Children steer toy drones into walls. This part keeps one propeller off; 800,000 a year. It comes off by hand for folding and must go back the right way up.

Datum: rotor axis, x outwards along the arm, z from the ground, mm.

- **Propeller:** radius 57.8, lowest edge z 36 near the middle, above z 41 at the tips. Keep the air below it free.
- **Arm's pod:** round wall of radius 12, z 14.3 to 22. At z 17.5, two deep round seats along x: 3.3 across at y 6, 2.5 at y -6, ending at x -1.5. Three flats in each close it to 3.15 and 2.35. Between them a window, y -1.6 to 0.7, 4 high; inside, at y 0.7 to 1.8, a rib ends at x 5.7, free behind.

Someone will lift the craft by it: 1.2 N upwards at its outer edge. Keep it light, because the craft is already overweight.

A full ring would be heavier and sit in more of the wash. A bow over about 100° faces outwards, where walls are met, carried by two struts. It runs at 68 to 80 mm radius, about 9 mm outside the blades at its closest. It lies below the tips, so it fends off walls but does not enclose the blades.

Polypropylene takes knocks and lets the clip bend often. The struts taper from 3.6 mm at the pod to 2.3 at the bow.

Two unequal pegs, 3.2 and 2.4 mm thick, are gripped by 0.05 mm between the seats' flats and allow only one way up. A lift of 1.2 N acts 59 mm outside the pod's wall and gives 71 N·mm. The larger peg takes about three quarters of it, at 17 MPa. A curved saddle, 4 mm high, rests against the pod and joins pegs and struts.

The clip's 0.8 mm barb snaps behind the rib, with a 55° flank so that a firm pull frees it.

The model, in build123d:

```python
"""Guard."""

import math
from build123d import *

DRAFT = 0.7
POD_R = 12
BOW = [(0, 69.3, 31), (11, 68.3, 29), (22, 68, 26), (33, 69.8, 25), (42, 74.5, 26.5), (47, 77.5, 30.5), (51, 80, 36.5)]
BOW_D = 2.7
STRUT = [(12.7, 17.5, 3.6, 3.6), (31, 17.6, 3.3, 3.7), (50, 19.8, 3, 3.4), (69.6, 25, 2.3, 2.3)]
STRUT_ANGLES = (40, 33)  # at the pod, at the bow
SADDLE_ANGLE, SADDLE_T, SADDLE_H = 56, 1.5, 4
PEGS = [(6, 3.2), (-6, 2.4)]
PEG_X = -1.2
CLIP_X, CLIP_T, CLIP_H, CLIP_BARB, CATCH_X = 3.2, 1.2, 3.6, 0.8, 5.7  # the guard's clip, and the end of the rib behind which it clicks
ALONG_X = Plane.YZ.location  # lays what is drawn along z along x
SIDES = (1, -1)


def polar(r, angle, z=0, about=(0, 0)):
    return (about[0] + r * math.cos(math.radians(angle)), about[1] + r * math.sin(math.radians(angle)), z)


def lean(height, draft=DRAFT):
    return abs(height) * math.tan(math.radians(draft))


def post(x, y, z0, z1, d, draft=DRAFT):
    """A boss or bore: d across at z0, widening by its draft towards z1."""
    foot = Plane((x, y, z0), z_dir=(0, 0, z1 - z0))
    return Solid.make_cone(d / 2, d / 2 + lean(z1 - z0, draft), abs(z1 - z0), foot) if draft else Solid.make_cylinder(d / 2, abs(z1 - z0), foot)


def guard_rods():
    """The centre lines of the bow and the struts, each with its widths and depths at even steps."""
    bow = [polar(r, -angle, z) for angle, r, z in BOW[:0:-1]] + [polar(r, angle, z) for angle, r, z in BOW]
    rods = [(Edge.make_spline([Vector(p) for p in bow]), [(BOW_D - less, BOW_D - less) for less in (0.9, 0.3, *[0] * 33, 0.3, 0.9)])]
    for side in SIDES:
        root, tip = (Vector(polar(row[0], side * angle)) for row, angle in zip((STRUT[0], STRUT[-1]), STRUT_ANGLES))
        line = [root + (tip - root) * ((r - STRUT[0][0]) / (STRUT[-1][0] - STRUT[0][0])) + Vector(0, 0, z) for r, z, _, _ in STRUT]
        sizes = [size for a, b in zip(STRUT, STRUT[1:]) for size in (a[2:], ((a[2] + b[2]) / 2, (a[3] + b[3]) / 2))] + [STRUT[-1][2:]]
        rods.append((Edge.make_spline(line), sizes))
    return rods


z = STRUT[0][1]
with BuildPart() as guard:
    with BuildSketch(Plane.XZ.rotated((0, 0, -SADDLE_ANGLE))):
        r, slope = POD_R + 0.05, lean(SADDLE_H / 2, 1.5)
        Polygon((r, z), (r + slope, z - SADDLE_H / 2), (r + SADDLE_T - slope, z - SADDLE_H / 2), (r + SADDLE_T, z), (r + SADDLE_T - slope, z + SADDLE_H / 2), (r + slope, z + SADDLE_H / 2), align=None)
    revolve(axis=Axis.Z, revolution_arc=2 * SADDLE_ANGLE)
    for line, sizes in guard_rods():
        for k, (width, depth) in enumerate(sizes):
            t = k / (len(sizes) - 1)
            way = line % t
            level = Vector(way.X, way.Y, 0)
            with BuildSketch(Plane(line @ t, x_dir=(0, 0, 1), z_dir=level)):
                Ellipse(depth / 2 / level.length, width / 2 + 0.01)
        loft()
    for y, d in PEGS:
        root = math.sqrt((POD_R + SADDLE_T) ** 2 - (abs(y) + d / 2) ** 2)
        add((post(y, z, PEG_X + 0.5, root + 0.2, d, 0) + post(y, z, PEG_X, PEG_X + 0.5, d - 1, 45)).moved(ALONG_X))
    with BuildSketch(Plane.XY.offset(z)):  # the clip: 30 degrees on, 55 off with about 6 N
        half, crest = CLIP_T / 2, CLIP_T / 2 + CLIP_BARB
        heel = CATCH_X - CLIP_BARB / math.tan(math.radians(55))
        Polygon((POD_R + 0.5, half), (CATCH_X, half), (heel, crest), (heel - 0.2, crest), (CLIP_X, 0.4), (CLIP_X, -half), (POD_R + 0.5, -half), align=None)
    extrude(amount=CLIP_H / 2, both=True, taper=DRAFT)

result = guard.part
```
